Close the gear chamber of a hand-cranked blower and carry the outer bearing of its crank. Positions are from the fan axis, with Z rising toward the crank.

- Casing: round, 74.4 mm across at its rim, Z 16.5. A lip 72.1 mm across stands 1.2 mm above the rim. Three posts end at Z 21.5, at 34°, 154° and 274° on a 60 mm circle, with 2 mm holes for 2.5 × 8 pan-head screws; the tips should reach Z 15.
- Crank gear: axis at (-19.9, -5.0), 28.6 mm across up to Z 22.8. Its 10.6 mm hub has a thrust shoulder at Z 24.3 and ends at Z 28.2.
- Intermediate gear: axis at (-11.3, 9.5), upper face at Z 22.8, on a 2.5 mm steel axle that ends at Z 25.3.

A jerk on the crank puts up to 130 N sideways on the hub bearing. Grease inside, ash and dew outside. 200,000 a year.

The hub bearing decides this piece. A 2 mm face alone would give a short bore, so a 1 mm rim round it makes the bore 3 mm long, 2.8 mm without its lead-in. At 130 N that is 130 / (10.6 × 2.8) = 4.4 MPa, which ABS bears at hand speed. The bore is 10.8 mm, so that the scatter of two mouldings can't bind it.

The cover is a moulded ABS cap with 2 mm walls and 1° of draft. A recess inside its skirt fits over the casing's lip with 0.15 mm of room and centres the bearing.

Screw heads sink into 3.5 mm wells and seat at Z 23, with 1.5 mm of plastic between head and post. A boss reaches down to 0.2 mm above the intermediate gear, to limit its float. Its blind 2.55 mm socket holds the axle's end and leaves 1 mm of face over it.

The model, in FreeCAD:

```python
"""Cover."""

import FreeCAD as App
import Part
from FreeCAD import Vector
from math import acos, copysign, cos, degrees, radians, sin, tan

WALL = 2
DRAFT = 1
PLAY = 0.2
JOURNAL_PLAY = 0.2
LEAD = 0.4
LIP, LIP_H, LIP_GAP = 0.85, 1.2, 0.15  # the casing's lip: its reach into the skirt, its height and the room round it
JOINT_Z, COVER_Z, COVER_R, COVER_EDGE = 16.5, 26.5, 37.2, 1
RIM_D, RIM_H = 13.5, 1
COVER_SCREW_R, COVER_SCREW_ANGLE, WELL_DEPTH = 30, 34, 3.5
CLEAR_D = 2.8
WELL_D = 5.4
WELL_BOSS_D = 8.2
FIRST_MODULE = 0.8
CRANK_TEETH = 34
COMPOUND_TEETH = 8
GEAR_Z = 12.8
GEAR_W = 10
SECOND_MODULE = 0.5
WHEEL_TEETH = 49
FAN_TEETH = 10
HUB_D, HUB_Z = 10.6, 28.2
AXLE_L = 18
AXLE_Z = 7.3
AXLE_SOCKET_D = 2.55
AXLE_BOSS_D = 4.6
CRANK_OFFSET = 20.5
CRANK_BEARING = 194


def polar(r, angle):
    return Vector(r * cos(radians(angle)), r * sin(radians(angle)), 0)


FIRST_STAGE = FIRST_MODULE * (CRANK_TEETH + COMPOUND_TEETH) / 2  # centre distances
SECOND_STAGE = SECOND_MODULE * (WHEEL_TEETH + FAN_TEETH) / 2
AXLE_BEARING = CRANK_BEARING - degrees(acos((CRANK_OFFSET**2 + SECOND_STAGE**2 - FIRST_STAGE**2) / (2 * CRANK_OFFSET * SECOND_STAGE)))
CRANK_AT, AXLE_AT = polar(CRANK_OFFSET, CRANK_BEARING), polar(SECOND_STAGE, AXLE_BEARING)
COVER_SCREWS = [polar(COVER_SCREW_R, COVER_SCREW_ANGLE + 120 * k) for k in range(3)]
SEAT_Z = COVER_Z - WELL_DEPTH  # under the heads of the cover's screws
POST_Z = SEAT_Z - 1.5
COMPOUND_TOP = GEAR_Z + GEAR_W


def cone(d, z0, z1, draft=DRAFT, edge=0):
    """A boss or hole of diameter d at z0 that narrows by its draft toward z1, where its edge may be rounded."""
    h = abs(z1 - z0)
    boss = Part.makeCone(d / 2, d / 2 - h * tan(radians(draft)), h, Vector(0, 0, z0), Vector(0, 0, z1 - z0))
    if edge:
        rims = [e for e in boss.Edges if all(abs(v.Z - z1) < 1e-6 for v in e.Vertexes)]
        boss = boss.makeFillet(edge, rims)
    return boss


def rod(d, z0, z1):
    """A journal or a bore, without draft."""
    return Part.makeCylinder(d / 2, abs(z1 - z0), Vector(0, 0, z0), Vector(0, 0, z1 - z0))


def bore(d, z0, z1, lead=LEAD):
    """A bore with a lead-in at its mouth, z0."""
    return rod(d, z0, z1).fuse(cone(d + 2 * lead, z0, z0 + copysign(lead + 0.1, z1 - z0), 45))


inside = COVER_Z - WALL
cover = (
    cone(2 * COVER_R, JOINT_Z, COVER_Z, edge=COVER_EDGE)
    .cut(cone(2 * (COVER_R - WALL), JOINT_Z, inside, edge=0.4))
    .cut(cone(2 * (COVER_R - WALL + LIP + LIP_GAP), JOINT_Z, JOINT_Z + LIP_H + PLAY))
    .fuse(cone(RIM_D, COVER_Z, COVER_Z + RIM_H, 5, edge=0.7).translated(CRANK_AT))
    .cut(bore(HUB_D + JOURNAL_PLAY, inside, HUB_Z, PLAY).translated(CRANK_AT))
)
for at in COVER_SCREWS:
    cover = (
        cover.fuse(cone(WELL_BOSS_D, inside, POST_Z).translated(at))
        .cut(cone(WELL_D, COVER_Z, SEAT_Z).translated(at))
        .cut(rod(CLEAR_D, JOINT_Z, COVER_Z).translated(at))
    )
cover = (
    cover.fuse(cone(AXLE_BOSS_D, inside, COMPOUND_TOP + PLAY).translated(AXLE_AT))
    .cut(bore(AXLE_SOCKET_D, COMPOUND_TOP + PLAY, AXLE_Z + AXLE_L + PLAY).translated(AXLE_AT))
)

result = cover.removeSplitter()
Part.show(result)
```
